The left wings of a flapping aircraft need a lifting surface of at least 1,200 mm² each that swings 58° at 30 Hz and twists by itself in the air stream. Datum is the wing spar's axis and the fuselage axis square to it. The spar is a 0.3 mm carbon rod that ends 59 mm out. A tape on the fuselage offers a bonding strip out to 3.5 mm from the fuselage axis, between 14 and 28 mm behind the spar. The gear frame fills 1.1 mm beside the fuselage axis, and a neighbouring rocker fills 5 mm sideways, back to 2.35 mm behind the spar. Wires rise 33.8 mm behind the spar. The air load is 25 Pa, and 40 are used a year.

A surface that twists without joints has to be thin film held along only two edges. I use 0.023 mm PET, a stock gauge that glue holds; polyethylene film takes no glue. It is cut flat by laser and weighs about 0.04 g.

The outline is a quarter ellipse, 59 mm long with a 30 mm root chord, about 1,350 mm². The taper brings the area's centre in to about 26 mm from the fuselage, against 30 mm for a rectangle, so the swing takes less torque.

The front edge passes the spar's axis by 0.3 mm, so the film covers the rod and can be glued to it. The root edge stands 1.4 mm from the fuselage axis, clear of the frame, and overlaps the tape by 2.1 mm. A notch 2.6 mm deep behind the spar and 6.2 mm out clears the neighbouring rocker. The rest of the trailing edge is free to lag.

CAD program (CadQuery, mm):

```python
"""Left wing film.

It is drawn in the wing's frame: X forward from the spar's axis, Y outward from the fuselage axis, Z up.
The finished film is then moved: its origin is the crease's root end, 30 mm behind the spar and 3 mm out, and its Y axis is the crease.
"""

import math
import cadquery as cq

WING_L = 59
CHORD = 30
FILM_T = 0.023  # a stock gauge
FILM_LIP = 0.3  # ahead of the spar's axis
HUB_RELIEF_L, HUB_RELIEF_W, HUB_RELIEF_R = 2.6, 6.2, 0.8  # clears the other rocker
ROOT_GAP = 1.4  # from the fuselage axis; clears the gear frame
CREASE_ROOT, CREASE_TIP = (-CHORD, 3), (-0.5, WING_L)  # behind this line the film lags in the stroke; the billow ahead of it is left out


def on_crease(side):
    """From a wing's frame to its film's own, whose Y axis is the crease."""
    sweep_angle = math.degrees(math.atan2(CREASE_TIP[0] - CREASE_ROOT[0], CREASE_TIP[1] - CREASE_ROOT[1]))
    return cq.Location((0, 0, 0), (0, 0, 1), side * sweep_angle) * cq.Location((-CREASE_ROOT[0], -side * CREASE_ROOT[1], 0))


side = 1

panel = (
    cq.Workplane("XY")
    .box(2 * CHORD, WING_L, FILM_T, centered=(False, False, True))
    .translate((FILM_LIP - 2 * CHORD, ROOT_GAP, 0))
)
outline = cq.Workplane("XY").workplane(offset=-FILM_T / 2).ellipse(CHORD, WING_L).extrude(FILM_T)
hub_relief = (
    cq.Workplane("XY")
    .box(CHORD, CHORD, 1, centered=(False, False, True))
    .edges("|Z")
    .fillet(HUB_RELIEF_R)
    .translate((-HUB_RELIEF_L, HUB_RELIEF_W - CHORD, 0))
)
film = outline.intersect(panel).cut(hub_relief)
if side < 0:
    film = film.mirror("XZ")

result = cq.Workplane(obj=film.val().moved(on_crease(side)))
```
